This arm joins the shoulder and elbow of a 30 kg forging robot, whose parallel axes are 850 mm apart. Measured outward from the shoulder gear's end face, the elbow gear's face lies at +58 mm, and the forearm's drum, 147 mm in radius, turns up to +50. The shoulder gear has a 245 mm pilot and twelve M16 threads on a 190 mm circle; the elbow gear a 175 mm pilot and ten M12 on 135 mm. Each pilot stands 6 mm out of its gear's case, which the arm must not touch. Their screws go in from outside. Buffers on the column meet the arm's back 195 mm along it from the shoulder axis, and a lug 245 mm from it, 53° to the front; the forearm's buffers meet a lug 216 mm from the elbow axis. Outward, these buffers are centred at +96, +56 and +35; the ribs behind the forearm's turn up to +55 and reach some 260 mm from the elbow axis. A 52 mm cable bundle enters at the shoulder and leaves 240 mm before the elbow. Round covers of 274 and 208 mm, on six M6 screws each, shut the openings over the gear screws, and each gear is greased through two M8x1 holes on a 56 mm circle. For zeroing, an M10 pin guide sits 196 mm from the shoulder axis, 78° to the back, and the forearm's pin needs a mark 165 mm from the elbow axis. The drive peaks at 7,000 N m and has 450 N m left for the arm's own weight. Yearly need is 300.

Own weight decides the material. As a hollow A356 casting the arm weighs about 52.5 kg, centred 0.35 m from the shoulder axis, which asks 52.5 x 9.81 x 0.35 = 180 N m. The same shape in iron would need about 480, more than the 450 that the drive has left.

It is sand-cast round one core with 22 mm walls, and the cables run inside. Near the elbow the inner side steps outward to clear the drum and the ribs behind the forearm's buffers. The ribs turn at +55, and once a buffer is squeezed their ends pass over the side some 250 mm along the arm from the elbow axis. So the side is fully out, at +66, by 230 mm from the axis, and still at about +62 at 250 mm, which leaves 7 mm. With +58 at 230 mm it would lie at only about +55 at 240 mm, and the ribs would touch it; +62 would leave some 2 mm at their ends, and two sand castings can be out by more. The box there is about 220 x 128 mm, so 7,000 N m gives only some 10 MPa; stiffness and casting set the wall.

Wells of 236 and 172 mm, open to the outside, let the gear screws in. The hub floors are 34 and 29 mm thick, with 42 and 32 mm spot faces for heavy washers, since bare screw heads would crush aluminium. The lugs are cast on, and the cables leave by a 110 x 56 mm slot.

The model, in CadQuery:

```python
"""Link arm. X is the shoulder axis and points outward, Y runs to the elbow, Z to the arm's back.
The shoulder gear's end face, from which the brief measures, lies at x = 100."""

import math
import cadquery as cq


def polar(r, angle):
    return r * math.cos(math.radians(angle)), r * math.sin(math.radians(angle))


CLEAR = {12: 13.5, 16: 17.5}
DRAFT = 1.5
STOCK = 3  # machining stock on castings
LEAD_IN = 0.5
GREASE_M = 8
OVERRUN = 2  # degrees between the end of a main axis's range and its buffer

LINK_LENGTH = 850
A2_RANGE = (-135, 35)
MAIN_GEAR = dict(length=110, output=245, bolt_circle=190, bolts=12, bolt=16)
ELBOW_GEAR = dict(length=90, output=175, bolt_circle=135, bolts=10, bolt=12)
PILOT_DEPTH = 4

GAUGE_M = 10
GAUGE_STUD = 10
HUB_LUG_ANGLE, HUB_LUG_R = A2_RANGE[1] + OVERRUN - 90, 245
A2_GAUGE_R, A2_GAUGE_ANGLE = 196, 78
LINK_MID, LINK_WALL = 215, 22
LINK_ROWS = [
    (0, -176, 176, 108, 312, 0, (3.5, 3.5, 7, 7)),
    (130, -128, 166, 108, 310, 14, (3.5, 3.5, 7, 6)),
    (300, -96, 148, 106, 304, 22, (3.5, 3.5, 7, 5)),
    (490, -88, 128, 104, 296, 18, (3.5, 3.5, 7, 5)),
    (620, -104, 116, 166, 294, 8, (3.5, 3.5, 7, 5)),  # the inner side is fully out here, to clear the ribs behind the forearm's buffers
    (700, -118, 120, 166, 296, 2, (3.3, 3.3, 7, 6)),
    (780, -133, 133, 166, 298, 0, (3, 3, 7, 7)),
    (850, -140, 140, 166, 298, 0, (3, 3, 7, 7)),
]
SHOULDER_HUB, ELBOW_HUB, SHOULDER_WELL, ELBOW_WELL = 162, 130, 236, 172
HEAVY_WASHER = {16: 40, 12: 30}

# Places along X
A2_GEAR, A3_GEAR = -10, 68
A2_OUTPUT_SEATS = A2_GEAR + MAIN_GEAR["length"] + 34
A3_OUTPUT_SEATS = A3_GEAR + ELBOW_GEAR["length"] + 29
SHOULDER_JOINT = A2_GEAR + MAIN_GEAR["length"] - PILOT_DEPTH
ELBOW_JOINT = A3_GEAR + ELBOW_GEAR["length"] - PILOT_DEPTH
SHOULDER_COVER, ELBOW_COVER = 295, 281
LUG_FACE = 115

SHOULDER_COVER_D, ELBOW_COVER_D = 274, 208
HUB_DISH = (100, 9)
LINK_EXIT = (297, 610, 8)
A2_GAUGE = (155, *polar(A2_GAUGE_R, A2_GAUGE_ANGLE))
A3_DIMPLE = (165, LINK_LENGTH - 164, -22)
WELL_DISH = 10


def section(y, z0, z1, x0, x1, crest, fullness, mid):
    """The outline across Y. It is highest on the parting at x = mid, and widest at z = crest; both halves lean in from the parting."""
    edges = []
    for side, (upper, lower) in ((x1 - mid, fullness[:2]), (x0 - mid, fullness[2:])):
        lean = min(math.tan(math.radians(DRAFT)) * abs(side), 0.15 * (z1 - z0))
        fine = []
        for k in range(401):
            t, power, high = k * math.pi / 400, upper if k < 200 else lower, z1 - crest if k < 200 else crest - z0
            out = math.sin(t) ** (2 / power) if 0 < k < 400 else 0
            fine.append(cq.Vector(mid + side * out, y, crest + (high - lean * out) * math.copysign(abs(math.cos(t)) ** (2 / power), math.cos(t))))
        run = [0.0]
        for a, b in zip(fine, fine[1:]):
            run.append(run[-1] + (b - a).Length)
        points = [fine[0]]
        for k in range(1, 16):
            s = run[-1] * k / 16
            i = sum(r <= s for r in run) - 1
            points.append(fine[i] + (fine[i + 1] - fine[i]) * ((s - run[i]) / (run[i + 1] - run[i])))
        points.append(fine[-1])
        ways = [cq.Vector(way * side, 0, -lean).normalized() * (run[-1] / 16) for way in (1, -1)]
        edges.append(cq.Edge.makeSpline(points, tangents=ways, parameters=list(range(17)), scale=False))
    return cq.Wire.assembleEdges(edges)


def even(rows):
    """Rows at even steps, on curves that pass through the given ones and never overshoot them."""
    steps = [math.hypot(b[0] - a[0], max(abs(v - u) for u, v in zip(a[1:5], b[1:5]))) for a, b in zip(rows, rows[1:])]
    rates = [[(v - u) / h for u, v in zip(a, b)] for a, b, h in zip(rows, rows[1:], steps)]
    slopes = [rates[0], *([2 * p * q / (p + q) if p * q > 0 else 0 for p, q in zip(a, b)] for a, b in zip(rates, rates[1:])), rates[-1]]
    out, count = [], min(max(round(sum(steps) / 25), 12), 44)
    for i in range(count):
        s, k = i * sum(steps) / (count - 1), 0
        while k < len(steps) - 1 and s > steps[k]:
            s, k = s - steps[k], k + 1
        t, h = s / steps[k], steps[k]
        out.append([(1 + 2 * t) * (1 - t) ** 2 * a + t * (1 - t) ** 2 * h * p + t * t * (3 - 2 * t) * b + t * t * (t - 1) * h * q
                    for a, b, p, q in zip(rows[k], rows[k + 1], slopes[k], slopes[k + 1])])
    return out


def barrel(row, way, mid):
    """Rows that close a body beyond this row, as if the row were turned about X."""
    y, z0, z1, x0, x1, crest, *fullness = row
    out = []
    for f in (0.97, 0.9, 0.8, 0.65, 0.5, 0.35, 0.2, 0.1):
        far = math.sqrt(1 - f * f)
        right, left = ((1 - far**n) ** (1 / n) for n in fullness[::2])
        out.append((y + way * far * (z1 - z0) / 2, crest + (z0 - crest) * f, crest + (z1 - crest) * f, mid + (x0 - mid) * left, mid + (x1 - mid) * right, crest,
                    *(n + (2.8 - n) * far**3 for n in fullness)))
    return out[::way]


def sculpt(rows, mid, wall=0):
    """A smooth solid along Y through rows (y, z0, z1, x0, x1, crest, fullness); with a wall, the room inside it."""
    rows = [(*r[:6], *r[6]) for r in rows]
    near = [(rows[max(k - 1, 0)], rows[min(k + 1, len(rows) - 1)]) for k in range(len(rows))]
    rows = [(r[0], *(r[i] + wall * math.hypot(1, (b[i] - a[i]) / (b[0] - a[0])) * (1 if i % 2 else -1) for i in range(1, 5)), *r[5:]) for r, (a, b) in zip(rows, near)]
    rows = barrel(rows[0], -1, mid) + rows + barrel(rows[-1], 1, mid)
    return cq.Workplane(obj=cq.Solid.makeLoft([section(*r[:6], r[6:], mid) for r in even(rows)]))


def turned(outline, x, y=0, z=0):
    """A body turned about an axis along X, from corners (x, radius)."""
    return cq.Workplane("XY", origin=(x, y, z)).polyline(outline).close().revolve(360, (0, 0, 0), (1, 0, 0))


def across(x, y=0, z=0):
    """A workplane that looks along X, with Y and Z as its axes."""
    return cq.Workplane("YZ", origin=(x, y, z))


def drafted(plane, flat, inward, outward, draft):
    """An outline drawn out both ways from the parting, with draft."""
    inner = cq.Workplane(plane).placeSketch(flat).extrude(-inward, taper=draft)
    return inner.union(cq.Workplane(plane).placeSketch(flat).extrude(outward, taper=draft))


def boss(x, y, d, depth):
    """A round cast boss with its draft, and stock on its face."""
    return turned([(depth, 0), (depth, d / 2 + depth * math.tan(math.radians(2 * DRAFT))), (-STOCK, d / 2), (-STOCK, 0)], x, y)


def link_well(x, y, d, floor):
    """The cored well through which a reducer's screws are reached, dished in its middle."""
    deep = floor - x
    return turned([(deep - WELL_DISH, 0), (deep - WELL_DISH, 0.22 * d), (deep, 0.29 * d), (deep, d / 2 + 2), (-30, d / 2 + 1), (45, d / 2 - 1), (45, 0)], x, y)


# The arm and its stop lug, with a fillet where they meet
stop_lug = (
    cq.Sketch()
    .polygon([(660, -45), (660, 45), (585, 32), (585, -32), (660, -45)])
    .vertices(">X").fillet(5).reset()
    .vertices("<X").fillet(8).reset()
)
link = (
    sculpt(LINK_ROWS, LINK_MID)
    .union(across(176).placeSketch(stop_lug).extrude(LUG_FACE - 176, taper=2), clean=False)
    .edges(cq.selectors.BoxSelector((120, 570, -60), (176, 675, 60), boundingbox=True))
    .fillet(12)
)

# The shoulder hub's lug
corners = [polar(130, HUB_LUG_ANGLE), polar(HUB_LUG_R + 46, HUB_LUG_ANGLE), polar(HUB_LUG_R + 46, HUB_LUG_ANGLE + 7), polar(185, HUB_LUG_ANGLE + 27)]
hub_lug = (
    cq.Sketch()
    .polygon([*corners, corners[0]])
    .vertices("<Y").fillet(6).reset()
    .vertices(">X").fillet(14).reset()
)
link = link.union(drafted(across(LINK_MID).plane, hub_lug, LINK_MID - LUG_FACE, 10, DRAFT))

link = link.union(boss(SHOULDER_JOINT, 0, 2 * SHOULDER_HUB - 24, 60))
link = link.union(boss(ELBOW_JOINT, LINK_LENGTH, 2 * ELBOW_HUB - 10, 40))

# The gauge's foot: two circles with their tangents, the larger one towards the hub
foot_x, foot_y, foot_z = A2_GAUGE
angle = math.degrees(math.acos((40 - 64) / 2 / 40))
(u0, v0), (u1, v1) = polar(20, angle), polar(32, angle)
foot = (
    cq.Sketch()
    .segment((u0, -v0), (40 + u1, -v1))
    .arc((40 + u1, -v1), (72, 0), (40 + u1, v1))
    .segment((40 + u1, v1), (u0, v0))
    .arc((u0, v0), (-20, 0), (u0, -v0))
    .assemble()
)
foot_plane = cq.Plane(origin=(LINK_MID, foot_y, foot_z), xDir=(0, -foot_y, -foot_z), normal=(1, 0, 0))
link = link.union(drafted(foot_plane, foot, LINK_MID - foot_x + STOCK, 12, 2))

for joint, y in ((SHOULDER_JOINT, 0), (ELBOW_JOINT, LINK_LENGTH)):
    r, deep = HUB_DISH[0] / 2, HUB_DISH[1]
    link = link.cut(turned([(deep, 0), (deep, r), (-10, r + 2), (-10, 0)], joint, y).faces(">X").edges().fillet(4))

# The room inside, with the wells
room = sculpt(LINK_ROWS, LINK_MID, LINK_WALL)
for seats, cover, y, well in ((A2_OUTPUT_SEATS, SHOULDER_COVER, 0, SHOULDER_WELL), (A3_OUTPUT_SEATS, ELBOW_COVER, LINK_LENGTH, ELBOW_WELL)):
    floor = seats + STOCK
    room = (
        room
        .cut(across(floor, y).circle(well / 2 + 8).extrude(-60))
        .cut(across(cover - 24, y).circle(well / 2 + 55).extrude(44))
        .union(link_well(cover, y, well, floor))
    )
link = link.cut(room, clean=False)

# A tapped M6 hole for a cover's screw, with its tap drill's point
cover_tap = (
    cq.Workplane("XZ")
    .polyline([(0, 1), (3, 1), (3, -14), (2.5, -14), (2.5, -17), (0, -17 - 2.5 / math.tan(math.radians(70)))])
    .close()
    .revolve(360, (0, 0, 0), (0, 1, 0))
    .val()
)

for y, gear, joint, hub, seats, cover, cover_d in (
    (0, MAIN_GEAR, SHOULDER_JOINT, SHOULDER_HUB, A2_OUTPUT_SEATS, SHOULDER_COVER, SHOULDER_COVER_D),
    (LINK_LENGTH, ELBOW_GEAR, ELBOW_JOINT, ELBOW_HUB, A3_OUTPUT_SEATS, ELBOW_COVER, ELBOW_COVER_D),
):
    # grease ports; their plugs are reached from the wells under the covers
    ports = across(seats + STOCK - WELL_DISH, y).pushPoints([(0, 28), (0, -28)]).circle(GREASE_M / 2).extrude(24, both=True)
    # the hub's face and the seat of the reducer's output
    r = gear["output"] / 2
    seat = turned([(-8, 0), (-8, hub + 6), (0, hub + 6), (0, r + LEAD_IN), (LEAD_IN, r), (PILOT_DEPTH, r), (PILOT_DEPTH, 0)], joint, y)
    # the output's screws and their washers
    bolt, bolt_r, bolts = gear["bolt"], gear["bolt_circle"] / 2, gear["bolts"]
    holes = across(joint, y).polarArray(bolt_r, 0, 360, bolts).circle(CLEAR[bolt] / 2).extrude(seats - joint + STOCK + 2)
    washers = across(seats, y).polarArray(bolt_r, 0, 360, bolts).circle(HEAVY_WASHER[bolt] / 2 + 1).extrude(8)
    # the cover and its screws
    cover_seat = across(cover, y).circle(cover_d / 2 + 1).extrude(20)
    taps = across(cover, y).polarArray((cover_d - 19) / 2, 0, 360, 6).eachpoint(lambda loc: cover_tap.moved(loc), True)
    for tool in (ports, seat, holes, cover_seat, taps, washers):
        link = link.cut(tool, clean=False)

# The gauge's spot face, thread and through hole, and the dimple into which a zeroing probe's pin drops
link = (
    link
    .cut(across(*A2_GAUGE).circle(13).extrude(-8), clean=False)
    .cut(across(*A2_GAUGE).circle(8.5 / 2).extrude(76), clean=False)
    .cut(across(*A2_GAUGE).circle(GAUGE_M / 2).extrude(GAUGE_STUD + 2), clean=False)
    .cut(turned([(-1, 0), (-1, 2.5), (2, 2.5), (2 + 2.5 / math.tan(math.radians(70)), 0)], *A3_DIMPLE), clean=False)
)

# The harness's exit
exit_x, exit_y, exit_z = LINK_EXIT
harness_slot = across(exit_x - 52, exit_y, exit_z).rect(56, 110).extrude(60).edges("|X").fillet(26)
link = link.cut(harness_slot, clean=False)

result = link
```
